Valves leave our works with two open ports, and dirt or a knock on the sealing face brings them back. Each port needs a cover that a fitter pushes in and pulls out by hand, with no tool, and throws away. That makes 12,000 a year, at a few cents each.

Measure from the flange's raised face. The face is 102 mm across and must be covered to its edge. In its middle is a bored mouth, 53 mm across and 10 mm deep, with a 0.4 mm chamfer. The flange behind the raised face is 2 mm lower and 125 mm square. The cover must stay on through handling in a crate, without relying on a close tolerance. It never sees pressure or heat.

A throwaway cover in these numbers suits injection moulding, and LDPE is soft enough to grip iron and peel off again.

A thin plug goes 8 mm into the mouth, starting 0.15 mm clear all round. Twelve slim ribs do the gripping. They are flush with the bore at the plug's tip and stand about 0.16 mm into it at the flange face, so the cap starts easily and tightens as it goes in. The ribs crush, which takes up the spread in both sizes.

The lid is 112 mm across, beyond the raised face, and domed to 7.5 mm high with a 1.2 mm wall. A ring at 46 mm radius rests on the face as a stop, and a skirt at 55 mm radius comes down level with the face, outside its edge. These uprights are 0.8 mm thick at their tips and taper 0.6° a side to leave the mould. The lid's lip overhangs the skirt by 1 mm and gives fingers an edge to pull.

The part in FreeCAD (millimetres):

```python
"""Port cap."""

import math
import FreeCAD as App
import Part
from FreeCAD import Vector

CHAMFER = 0.5
MOUTH_D = 53
CAP_D, CAP_LIP, CAP_H, CAP_CROWN, CAP_WALL = 110, 1, 4, 3.5, 1.2
CAP_STOP_R, CAP_RIB, CAP_FILLET, PLUG_L = 46, 0.8, 0.35, 8
CAP_DRAFT, PLUG_CLEAR, CRUSH_RIBS, CRUSH_TIP, CRUSH_ROOT = 0.6, 0.15, 12, 0.3, 0.6
CAP_SPHERE = ((CAP_D / 2 + CAP_LIP) ** 2 + CAP_CROWN**2) / (2 * CAP_CROWN)

r, top = CAP_D / 2 + CAP_LIP, CAP_H + CAP_CROWN
centre = Vector(0, 0, top - CAP_SPHERE)
under = CAP_SPHERE - CAP_WALL  # radius of the lid's underside


def line(start, end):
    return Part.LineSegment(start, end).toShape()


def lid_arc(radius, start, end):
    """Arc about the lid's centre, from start outwards to end."""
    circle = Part.Circle(centre, Vector(0, 1, 0), radius)
    return circle.toShape(circle.parameter(start), circle.parameter(end))


def fillet_arc(middle, start, end):
    """Short arc about middle, from start to end."""
    bisector = (start + end - middle * 2).normalize()
    return Part.Arc(start, middle + bisector * CAP_FILLET, end).toShape()


# half section, drawn from the crown out to the rim and back along the underside
crown, crown_under = Vector(0, 0, top), Vector(0, 0, top - CAP_WALL)
rim = Vector(r, 0, CAP_H)
rim_under = Vector(r, 0, centre.z + math.sqrt(under**2 - r**2))
section = [line(crown_under, crown), lid_arc(CAP_SPHERE, crown, rim), line(rim, rim_under)]

draft = math.radians(CAP_DRAFT)
last_on_lid, last_tip = rim_under, None
for outer, low in ((CAP_D / 2, 0), (CAP_STOP_R, 0), (MOUTH_D / 2 - PLUG_CLEAR, -PLUG_L)):  # skirt, stop ring and plug
    for x, side in ((outer, 1), (outer - CAP_RIB, -1)):
        foot = Vector(x, 0, low)
        up = Vector(side * math.sin(draft), 0, math.cos(draft))
        out = Vector(side * math.cos(draft), 0, -math.sin(draft))

        # fillet between the wall and the lid
        offset = foot + out * CAP_FILLET - centre
        along = offset.dot(up)
        rise = math.sqrt(along**2 - offset.dot(offset) + (under - CAP_FILLET) ** 2) - along
        middle = centre + offset + up * rise
        on_wall = middle - out * CAP_FILLET
        on_lid = centre + (middle - centre) * (under / (under - CAP_FILLET))
        wall = [fillet_arc(middle, on_lid, on_wall)]

        # only the plug has a rounded end
        if low < 0:
            setback = CAP_FILLET * math.tan((math.pi / 2 - draft) / 2)
            wall_end = foot + up * setback
            tip = foot - Vector(side * setback, 0, 0)
            wall += [line(on_wall, wall_end), fillet_arc(tip + Vector(0, 0, CAP_FILLET), wall_end, tip)]
        else:
            tip = foot
            wall.append(line(on_wall, tip))

        # down the outer side, across the end and up the inner side
        if side > 0:
            section += [lid_arc(under, on_lid, last_on_lid)] + wall
        else:
            section += [line(last_tip, tip)] + wall[::-1]
        last_on_lid, last_tip = on_lid, tip
section.append(lid_arc(under, crown_under, last_on_lid))

profile = Part.Face(Part.Wire(section))
cap = profile.revolve(Vector(0, 0, 0), Vector(0, 0, 1), 360)

# ribs that grip the mouth
rib = Part.makeCone(
    CRUSH_TIP, CRUSH_ROOT, PLUG_L + CAP_H + CAP_CROWN / 2, Vector(CRUSH_TIP - MOUTH_D / 2, 0, CHAMFER - PLUG_L)
)
ribs = [rib.rotated(Vector(0, 0, 0), Vector(0, 0, 1), (i + 0.5) * 360 / CRUSH_RIBS) for i in range(CRUSH_RIBS)]

result = cap.multiFuse(ribs).removeSplitter()
Part.show(result)
```
